A vacuum gripper has to hang 220 mm below a robot's tool face, so that the wrist stays above the stacked cartons. Design what joins them, with the tool face and its axis as datum.

The tool face is ISO 9409-1-50-4-M6: four M6 threads on a 50 mm circle at 45°, a 6 mm dowel on the same circle, and a Ø31.5 recess 6 mm deep. At 220 mm lies the gripper's bridge, 8 mm thick, with a Ø16 centre hole. Six M6 screws come up through it on a 34 mm circle, and two 6 mm dowels lie on the same circle. All eight are 45° apart; the dowels lie opposite each other, a quarter turn from the tool face's dowel.

The last joint can twist with 200 N·m at its peak. A carton of 210 N may also hang sideways, its centre 430 mm from the tool face. The M6 screws at the top are driven from below. 400 a year.

Twist is the hardest load. On a Ø22 waist, 200 N·m gives 16 × 200,000 / (π × 22³) = 96 MPa. The sideways carton adds 210 × 0.415 = 87 N·m of bending, or 83 MPa. 7075-T6 bears both easily. With separate flanges, two more joints would have to carry that torque, so post and flanges are turned from one bar, with 2.5 mm radii at the waist's ends.

The slim waist leaves 9 mm beside the upper screws' heads, and a straight driver up to 190 mm long fits under them, between the flanges.

The upper flange is Ø70 × 12 mm, with a 5 mm pilot for the recess and a hole for the dowel. The lower one is Ø46 × 12 mm, tapped for the six M6, with a Ø16 pilot 4 mm long. Its two dowels are pressed in and take the twist along with the screws' friction.

The price of the slim waist is give: a carton held sideways sags by several millimetres.

CAD program (CadQuery, mm):

```python
"""Post. One piece with both its flanges: the last joint's peak torque asks 96 MPa of the waist."""

import math
import cadquery as cq

SLIP = 0.025  # off the radius of a pilot
PIN_PLAY = 0.05  # on the diameter of the hole that a dowel slips into
LEAD = 0.5  # lead-in chamfer
CLEAR = {3: 3.4, 4: 4.5, 5: 5.5, 6: 6.6, 8: 9, 10: 11, 16: 17.5}
ISO_CIRCLE_R = 25
ISO_RECESS_R = 15.75
ADAPTER_R, ADAPTER = 35, 12  # the post's flange at the tool flange
POST_R, POST, POST_BLEND = 11, 196, 2.5
SHOE_R, SHOE = 23, ADAPTER  # its flange on the gripper
SHOE_SCREW_R, SHOE_PILOT, TOOL_PIN = 17, (16, 4), (6, 14)  # six M6 hold 155 N m by friction, two dowels 290 more
SHOE_Z = -ADAPTER - POST - SHOE

SHOE_PINS = [(SHOE_SCREW_R, 0), (-SHOE_SCREW_R, 0)]
SHOE_PLACES = [
    (SHOE_SCREW_R * math.cos(math.radians(a)), SHOE_SCREW_R * math.sin(math.radians(a)))
    for a in (45, 90, 135, 225, 270, 315)
]

top_r, low_r, tip = ISO_RECESS_R - SLIP, SHOE_PILOT[0] / 2 - SLIP, SHOE_Z - SHOE_PILOT[1]
post_outline = [
    (0, tip),
    (low_r - LEAD, tip),
    (low_r, tip + LEAD),
    (low_r, SHOE_Z),
    (SHOE_R - LEAD, SHOE_Z),
    (SHOE_R, SHOE_Z + LEAD),
    (SHOE_R, SHOE_Z + SHOE),
    (POST_R, SHOE_Z + SHOE),
    (POST_R, -ADAPTER),
    (ADAPTER_R - 1, -ADAPTER),
    (ADAPTER_R, -ADAPTER + 1),
    (ADAPTER_R, -LEAD),
    (ADAPTER_R - LEAD, 0),
    (top_r, 0),
    (top_r, 5 - 0.3),
    (top_r - 0.3, 5),
    (0, 5),
]

post = (
    cq.Workplane("XZ")
    .polyline(post_outline)
    .close()
    .revolve(360, (0, 0), (0, 1))
    .edges("%CIRCLE")
    .filter(lambda e: math.isclose(e.radius(), POST_R))
    .fillet(POST_BLEND)
)

flange = cq.Workplane("XY")
post = (
    post.copyWorkplane(flange)
    .polarArray(ISO_CIRCLE_R, 45, 360, 4)  # ISO 9409-1-50-4-M6
    .circle(CLEAR[6] / 2)
    .cutBlind(-ADAPTER)
    .copyWorkplane(flange)
    .pushPoints([(0, -ISO_CIRCLE_R)])
    .circle((TOOL_PIN[0] + PIN_PLAY) / 2)
    .cutBlind(-ADAPTER)
)

shoe = cq.Workplane("XY", origin=(0, 0, SHOE_Z + SHOE))
post = (
    post.copyWorkplane(shoe)
    .pushPoints(SHOE_PLACES)
    .circle(6 / 2)
    .cutBlind(-SHOE)
    .copyWorkplane(shoe)
    .pushPoints(SHOE_PINS)
    .circle(TOOL_PIN[0] / 2)
    .cutBlind(-SHOE)
)

result = post
```
